Round the front of a reception robot's wheelbase runs a cover from 30 to 146 mm above the floor. Positions are from the axle's middle (x across, distance ahead, mm). The cover above begins at height 147 from the axle line to 70 ahead, and at 174 further forward, where a laser scanner looks out through the slot. Its outside, carried down to 147, runs through (0,219), (142,205), (193,173) and (241,0); a rear half joins at the axle line. Casters pivot at (0,178) and (±146,136) and sweep 37 round their pivots, up to 50 high. Three pairs of ultrasonic sensors, in 12 mm holders 21 apart, look out square to the surface at height 106, x 0 and ±183. Six infrared sensors in 15 mm holders do so at height 74, x ±62, ±137 and ±184. Six lugs, bonded inside it at x ±80, ±212 and ±238 and heights 51 to 63, are screwed up under the base plate. Suitcases hit it with 100 N, and cleaners wipe it. Yearly number: 600.

A curved cover 482 mm wide, with one good face and 600 a year, suits drape forming: the tool has one side, and 3 mm ABS sheet takes knocks and wiping. The hot sheet is laid over the tool with its ends free, and pads press its sides on. Vacuum forming would clamp the sheet all round and stretch it from 482 to some 770 mm over the arch, which leaves less than 2 mm of wall. The strength under a 100 N blow is still to be tested.

The shape is drawn off its tool forward, so the sides have 2 degrees of draft where they meet the rear half. The upper rim repeats the cover above and leaves a 1 mm joint at the sides. From 70 mm ahead of the axle the scanner's slot lies over the rim, 28 mm high.

Lower down the nose swells from 219 to 223 mm. The front caster sweeps to 215 mm, and the band's inner face at its lower edge lies at about 218 mm, so some 3 mm is left.

Sensor holes are drilled in a jig, square to the skin at each place, because a slanted hole would turn the sensor's beam. The two holes of an ultrasonic pair are parallel, and square to the skin at the pair's middle. The lower edge also has one open notch, 94 mm wide, and three 2 mm slits.

CAD program (build123d, mm):

```python
"""Front band. The origin is on the floor under the axle's middle; ahead is -y, and z runs up."""

import math
from build123d import *

WALL = 3
GAP = 1  # between fixed shells
SEAM_DRAFT = 2
FRONT = [(147, 241, 219, 14, 174, 32, 112), (240, 241, 202, 14, 169, 30, 114), (280, 237, 193, 12.5, 167, 28, 94), (322, 224, 181.5, 9, 166, 26, 72),
         (364, 210, 171.2, 5.5, 165, 25, 56), (410, 200, 163, 5, 164, 24, 52), (495, 188, 148, 5, 162, 22, 50), (569, 179, 135, 5, 160, 21, 48),
         (642, 156, 122.1, 5, 155, 20, 44), (733, 155.5, 106, 5, 153, 20, 38), (835, 152, 88, 5, 149, 20, 32), (937, 150, 70, 5, 147, 20, 28)]
FRONT_BAND = [(27, 240, 221, 21, 160, 41, 92), (42, 241, 223, 16, 172, 36, 100), (86, 241, 223, 16, 172, 36, 100), (146, 241, 219, 14, 174, 32, 112)]
BACK_BAND = [(27, 239, 224, 20, 160, 46, 98), (42, 241, 227, 18, 166, 44, 104), (86, 241, 227, 18, 166, 44, 104), (146, 241, 226, 18, 166, 44, 104)]
BODY_SECTIONS = range(108, 956, 22)
BAND_SECTIONS = range(-6, 190, 7)
BAND_BOTTOM, BAND_TOP = 30, 146
NOTCH_X, NOTCH_TOP, SLIT_W, SLIT_TOP = (24, 118), 48, 2, 57
SLIT_X = (-NOTCH_X[0], -sum(NOTCH_X) / 2, -NOTCH_X[1])
SONAR_D, SONAR_PITCH, PORT_D = 12, 21, 15
BELLY_SONAR_Z, BAND_SONAR_Z, CORNER_SONAR_X = 300, 106, 183
PORT_Z, PORT_X = 74, (62, 137, 184)
REAR_SONAR_X = 100
SIDES = (1, -1)  # the robot's left and right


def row_at(rows, z):
    """The sizes at height z: straight from row to row, and blended round each row."""
    blend = min(b[0] - a[0] for a, b in zip(rows, rows[1:])) / 4
    slopes = [[(v - u) / (b[0] - a[0]) for u, v in zip(a, b)] for a, b in zip(rows, rows[1:])]
    sizes = [v + s * (z - rows[0][0]) for v, s in zip(rows[0], slopes[0])]
    for row, below, above in zip(rows[1:], slopes, slopes[1:]):
        past = blend * math.log1p(math.exp((z - row[0]) / blend))
        sizes = [v + (q - p) * past for v, p, q in zip(sizes, below, above)]
    return sizes


def skin_point(rows, side, u, z):
    """A point of the front (side -1) or back (1). u runs from the middle (0) over the corner (1 to 2) to the seam (3)."""
    _, half, depth, crown, corner_x, corner, full = row_at(rows, z)
    nose, seam = Vector(0, depth + crown), Vector(half, 0)
    tip = Vector(corner_x, nose.Y - 2 * crown * corner_x / (corner_x - corner))
    flank = Vector(half - full * math.tan(math.radians(SEAM_DRAFT)), full)
    a, b = tip + (nose - tip) * (corner / corner_x), tip + (flank - tip).normalized() * corner
    k = min(int(abs(u)), 2)
    p, q, r = [(Vector(-a.X, a.Y), nose, a), (a, tip, b), (b, flank, seam)][k]
    t = abs(u) - k if k else (abs(u) + 1) / 2
    at = p * (1 - t) ** 2 + q * 2 * t * (1 - t) + r * t * t
    return Vector(math.copysign(at.X, u), side * at.Y, z)


def skin_normal(rows, side, u, z):
    across = skin_point(rows, side, min(u + 0.01, 3), z) - skin_point(rows, side, max(u - 0.01, -3), z)
    up = skin_point(rows, side, u, z + 2) - skin_point(rows, side, u, z - 2)
    return across.cross(up).normalized() * -side


def skin_at(rows, side, x, z, depth=0):
    """The plane that touches the skin at x and z, or lies depth under it; its z points out."""
    low, high = -3, 3
    for _ in range(30):
        u = (low + high) / 2
        low, high = (u, high) if skin_point(rows, side, u, z).X < x else (low, u)
    out = skin_normal(rows, side, u, z)
    return Plane(skin_point(rows, side, u, z) - out * depth, x_dir=Vector(0, 0, 1).cross(out), z_dir=out)


def skin_line(rows, side, z, depth):
    """The five curves of one half of the section at height z, depth under the skin."""
    def at(u):
        point, out = skin_point(rows, side, u, z), skin_normal(rows, side, u, z)
        if abs(u) == 3:
            slope = (row_at(rows, z + 2)[1] - row_at(rows, z - 2)[1]) / 4
            return Vector(point.X - math.copysign(depth * math.hypot(1, slope), u), 0)
        return Vector(point.X, point.Y) - Vector(out.X, out.Y) * (depth / (1 - out.Z ** 2))
    return [Edge.make_bezier(at(a), at((a + b) / 2) * 2 - (at(a) + at(b)) / 2, at(b)) for a, b in ((-3, -2), (-2, -1), (-1, 1), (1, 2), (2, 3))]


def half_body(rows, side, depth=0, past=10):
    """The front or back of the body or band as a solid, depth under the skin; it runs past the seam and past both ends."""
    heights = BODY_SECTIONS if rows[-1][0] > BAND_TOP else BAND_SECTIONS
    sections = []
    for z in heights:
        curves = skin_line(rows, side, z, depth)
        seam = (curves[-1] @ 1).X
        foot = seam + past * math.tan(math.radians(2 * SEAM_DRAFT))
        skirt = Wire.make_polygon([(seam, 0), (foot, -side * past), (-foot, -side * past), (-seam, 0)], close=False)
        sections.append(Pos(0, 0, z) * Face(Wire(curves + skirt.edges())))
    with BuildPart() as body:
        loft(sections)
    return body.part


def half_shell(rows, side, bottom, top):
    """A formed half, trimmed at its top, bottom and seam."""
    with BuildPart() as shell:
        add(half_body(rows, side))
        with Locations((0, side * (150 + GAP / 2), (top + bottom) / 2)):
            Box(600, 300, top - bottom, mode=Mode.INTERSECT)
        add(half_body(rows, side, WALL, 20), mode=Mode.SUBTRACT)
    return shell.part


def band_skin(side):
    return half_shell(FRONT_BAND if side < 0 else BACK_BAND, side, BAND_BOTTOM, BAND_TOP)


def cut_from(side, sketch):
    """Cuts a sketch (x across, y up) through the front or back wall."""
    extrude(Plane.XZ.offset(-side * 40) * sketch, amount=-side * 220, mode=Mode.SUBTRACT)


def bore_skin(plane, diameter):
    with Locations(plane):
        Cylinder(diameter / 2, 16, mode=Mode.SUBTRACT)


def sonar_pair(middle):
    """The planes of a ranging module's transmitter and receiver."""
    return [Plane(middle.from_local_coords((s * SONAR_PITCH / 2, 0)), x_dir=middle.x_dir, z_dir=middle.z_dir) for s in (-1, 1)]


BELLY_SONARS = [skin_at(FRONT, -1, 0, BELLY_SONAR_Z)]
BAND_SONARS = [skin_at(FRONT_BAND, -1, x, BAND_SONAR_Z) for x in (-CORNER_SONAR_X, 0, CORNER_SONAR_X)]
REAR_SONARS = [skin_at(BACK_BAND, 1, s * REAR_SONAR_X, BAND_SONAR_Z) for s in SIDES]
BELLY_CANS, BAND_CANS, REAR_CANS = ([can for middle in sonars for can in sonar_pair(middle)] for sonars in (BELLY_SONARS, BAND_SONARS, REAR_SONARS))
PORTS = [skin_at(FRONT_BAND, -1, s * x, PORT_Z) for x in PORT_X for s in (-1, 1)]


def band_notches():
    """The open notch on the robot's left, and the three slits of the closed one on its right."""
    with BuildSketch() as notches:
        with Locations((sum(NOTCH_X) / 2, NOTCH_TOP - 20)):
            RectangleRounded(NOTCH_X[1] - NOTCH_X[0], 40, 3)
        with Locations(*[(x, SLIT_TOP - 20) for x in SLIT_X]):
            SlotOverall(40, SLIT_W, rotation=90)
    return notches.sketch


with BuildPart() as band:
    add(band_skin(-1))
    cut_from(-1, band_notches())
    for plane in BAND_CANS:
        bore_skin(plane, SONAR_D)
    for plane in PORTS:
        bore_skin(plane, PORT_D)

result = band.part
```
